Three live contact rollers, one for each phase of a transformer's tap switch, run in slots in the underside of an insulating rotor and need a floor that keeps them, their plungers and their springs from dropping out into the hot oil. About the rotor's axis, its underside is 83.5 mm across, the slots lie 120° apart, and three pilot holes for 3.5 mm tapping screws stand on a 52 mm circle midway between them. Each roller, 18 mm across, 9 mm high and about 0.2 N in weight, has its centre 39 mm out and slides inward by up to 2.5 mm, while fixed live studs begin at a radius of 46 mm; 1,500 a year.

The floor carries next to no load, but the rollers of all three phases lie on it, so it has to insulate. A flat disc of 3 mm phenolic laminate does this in hot oil.

Its diameter lies between two limits. The rollers stick out of the rotor to meet the studs, and their centres are 39 mm from the axis. At 83 mm across, the disc reaches 2.5 mm beyond those centres, so each roller rests on it and cannot tip over the edge. The edge still stays 4.5 mm from the fixed studs and just inside the rotor's own rim.

Three 4 mm holes on the 52 mm circle clear the 3.5 mm screws. They sit midway between the slots, as far round from the live rollers as they can be.

The disc is drilled and routed. A laser would char the edge, and a charred edge could conduct from one phase to the next.

The model, in CadQuery:

```python
"""Rotor lid. Closes the ways from below; hangs from z = 0."""

import cadquery as cq

PHASE_ANGLES = (210, 90, 330)
ROTOR_D = 84
LID_T = 3
LID_SCREW_R = 26
LID_HOLE = 4

result = (
    cq.Workplane("XY")
    .circle(ROTOR_D / 2 - 0.5)
    .extrude(-LID_T)
    .polarArray(LID_SCREW_R, PHASE_ANGLES[0] + 60, 360, len(PHASE_ANGLES))
    .hole(LID_HOLE)
)
```
